Close a crawler's dry hull against 0.3 MPa of sea water, 20 a year. With x across and y aft, the hull's rim is 260×732, 18 wide, centred (0,6), with its own O-ring and M5 threads at (±123.5,6±86.5k), k 0–4, and (0/±85,−353.5/365.5); a pillar bears at (26,51). On top go covers 232×124 at (0,−298), M4 at (±108/±43.2,±54) from there, and 146×198 at (−45,13), M4 at (±65,±91/±30.3), over openings 20 inside their edges; a flush 6 mm T-hatch, 136 wide from y 118, 228 wide from 196 to 356, M4 at (±30,124.5), (±61.5,157), (±80,202.5), (±107.5,246/306), (±81/±27,349.5); M6 frame feet at (±94,131/183); and 7/16-20 fittings with 10 mm stems at (0,−195), (85,−170), (−60,−205), (55,−210), (−85,−165), (−40,−150), (64,−18), (86,−50), (86,12), (90,44), (60,44), (75,82).

Most of the outline is given, so the choices are thickness and sealing. I mill it from 18 mm 6061-T6 plate and hard anodise it, but for the seat of the rim screw at (123.5,−340): that stays bare, for a serrated washer that bonds the lid to the hull and its zinc anodes. That depth takes blind M6 threads for the frame feet, drilled 13 deep, so no screw makes a leak path.

The fittings have 10 mm stems, so the plate is thinned to 10 there: by a hollow from below for the forward six, and by a recess from above for the other six. A 10 mm strip across the 224 mm hull sees 0.75 × 0.30 × 224² / 10² = 113 MPa. The openings disturb that figure, so the metal over the pillar stays 18 thick and the lid gets a pressure test.

The hatch sits on a ledge 18 wide and 6 deep, with an O-ring groove 4.7 × 2.7 inside its screws. The 24 rim screws are sunk 7 mm, because the front cover lies over three of them.

CAD program (CadQuery, mm):

```python
"""Deck lid."""

import math
import cadquery as cq

SIDES = (1, -1)
HULL_W = 260
BOW = -360
STERN = 372
HULL_L, HULL_Y, HULL_X = STERN - BOW, (BOW + STERN) / 2, HULL_W / 2
CORNER_R = 6
GROOVE_W = 4.7
GROOVE_DEPTH = 2.7
LID_T = 18
LID_POCKET = 8
LID_SCREW_IN = 6.5
LID_SCREW_SINK = 7
LID_SCREWS = [(s * (HULL_X - LID_SCREW_IN), HULL_Y + 86.5 * k) for s in SIDES for k in range(-4, 5)] + [
    (85 * k, HULL_Y + s * (HULL_L / 2 - LID_SCREW_IN)) for s in SIDES for k in (-1, 0, 1)]
COVER_WALL = 20
COVER_R = 10
COVER_SCREW_IN = 8
FRONT_COVER, FRONT_COVER_AT = (232, 124, 24), (0, BOW + 62)  # width, length, height; middle
TOP_COVER, TOP_COVER_AT = (146, 198, 14), (-45, 13)
RECESS, RECESS_AT = (66, 180), (75, 20)
LID_HOLLOW, LID_HOLLOW_AT = (200, 136), (0, -160)
HATCH_HEAD, HATCH_TONGUE = (228, 196, 356), (136, 118)  # width, front and rear end; the tongue lies between the hoops' feet
HATCH_T = 6
HATCH_LEDGE = 18
HATCH_SEAL_IN = 13
HATCH_SCREW_IN = 6.5
PORT_D = 11.11
PORTS = {"sonar": (0, -195), "lamp": (85, -170), "camera": (-60, -205), "tether": (55, -210),
         "enable": (64, -18), "charge": (86, -50), "payload": (86, 12)}
COAX_PORTS = {"satellite": (-85, -165), "radio": (-40, -150)}
STOP_AT = (75, 82)
VENT_AT, GAUGE_AT = (90, 44), (60, 44)
HOOP_X = 94
HOOP_LEG_Y = 157
PAD_FOOT_SCREWS = 52
METRIC = {3: (0.5, 2.5, 3.4, 6.5), 4: (0.7, 3.3, 4.5, 8), 5: (0.8, 4.2, 5.5, 9.5), 6: (1, 5, 6.6, 11),
          8: (1.25, 6.8, 9, 15), 10: (1.5, 8.5, 11, 18), 12: (1.5, 10.5, 13, 20), 16: (2, 14, 17, 26)}


def corners(across, along):
    return [(i * across / 2, j * along / 2) for i in SIDES for j in SIDES]


def tapped(size, depth):
    """A blind thread, with its tap drill two pitches deeper."""
    pitch, drill = METRIC[size][:2]
    return drill, size, depth, depth + 2 * pitch


def rounded(width, length, radius, height, z=0, at=(0, 0)):
    return (
        cq.Workplane("XY", origin=(*at, z))
        .rect(width, length)
        .extrude(height)
        .edges("|Z")
        .fillet(radius)
    )


def cover_screws(size, at=(0, 0)):
    across, along = size[0] - 2 * COVER_SCREW_IN, size[1] - 2 * COVER_SCREW_IN
    spots = corners(across, along) + (corners(across / 2.5, along) if across > along else corners(across, along / 3))
    return [(at[0] + x, at[1] + y) for x, y in spots]


def cover_room(size):
    return size[0] - 2 * COVER_WALL, size[1] - 2 * COVER_WALL, COVER_R


def hatch_outline(inset, height, z=0):
    """The drive hatch's T, so far inside the edge of its seat."""
    (head_w, neck, rear), (tongue_w, front) = HATCH_HEAD, HATCH_TONGUE
    tongue, head = tongue_w / 2 - inset, head_w / 2 - inset
    half = [(tongue, front + inset), (tongue, neck + inset), (head, neck + inset), (head, rear - inset)]

    def at_neck(edge):
        return math.dist((abs(edge.Center().x), edge.Center().y), half[1]) < 1

    return (
        cq.Workplane("XY", origin=(0, 0, z))
        .polyline(half + [(-x, y) for x, y in half[::-1]])
        .close()
        .extrude(height)
        .edges("|Z")
        .filter(lambda e: not at_neck(e))
        .fillet(COVER_R + HATCH_LEDGE - inset)
        .edges("|Z")
        .filter(at_neck)
        .fillet(COVER_R + inset)
    )


DECK_FOOT_SCREWS = [(s * HOOP_X, HOOP_LEG_Y + k * PAD_FOOT_SCREWS / 2) for s in SIDES for k in SIDES]
HATCH_SCREWS = [(s * x, y) for s in SIDES for x, y in (
    (30, HATCH_TONGUE[1] + HATCH_SCREW_IN), (HATCH_TONGUE[0] / 2 - HATCH_SCREW_IN, HOOP_LEG_Y), (80, HATCH_HEAD[1] + HATCH_SCREW_IN),
    *[(HATCH_HEAD[0] / 2 - HATCH_SCREW_IN, y) for y in (246, 306)], *[(x, HATCH_HEAD[2] - HATCH_SCREW_IN) for x in (81, 27)])]
DECK_PORTS = [*PORTS.values(), *COAX_PORTS.values(), VENT_AT, GAUGE_AT, STOP_AT]

lid = rounded(HULL_W, HULL_L, CORNER_R, LID_T, at=(0, HULL_Y)).faces(">Z").edges().chamfer(0.8)
lid = lid.cut(rounded(*LID_HOLLOW, COVER_R, LID_POCKET, at=LID_HOLLOW_AT))
lid = lid.cut(rounded(*RECESS, COVER_R, LID_POCKET, LID_T - LID_POCKET, RECESS_AT))
for size, at in ((FRONT_COVER, FRONT_COVER_AT), (TOP_COVER, TOP_COVER_AT)):
    lid = lid.cut(rounded(*cover_room(size), LID_T, at=at))
lid = lid.cut(hatch_outline(0, HATCH_T, LID_T - HATCH_T))
lid = lid.cut(hatch_outline(HATCH_LEDGE, LID_T))
outer, inner = [
    hatch_outline(HATCH_SEAL_IN - s * GROOVE_W / 2, GROOVE_DEPTH, LID_T - HATCH_T - GROOVE_DEPTH) for s in SIDES]
lid = lid.cut(outer.cut(inner))

lid = (
    lid.copyWorkplane(cq.Workplane("XY", origin=(0, 0, LID_T - HATCH_T)))
    .pushPoints(HATCH_SCREWS)
    .cboreHole(*tapped(4, 7.5))
)
lid = (
    lid.copyWorkplane(cq.Workplane("XY", origin=(0, 0, LID_T)))
    .pushPoints(LID_SCREWS)
    .cboreHole(METRIC[5][2], METRIC[5][3], LID_SCREW_SINK)
    .pushPoints(cover_screws(FRONT_COVER, FRONT_COVER_AT) + cover_screws(TOP_COVER, TOP_COVER_AT))
    .cboreHole(*tapped(4, 8.5))
    .pushPoints(DECK_FOOT_SCREWS)
    .cboreHole(*tapped(6, 11))
    .pushPoints(DECK_PORTS)
    .hole(PORT_D)
)

result = lid
```
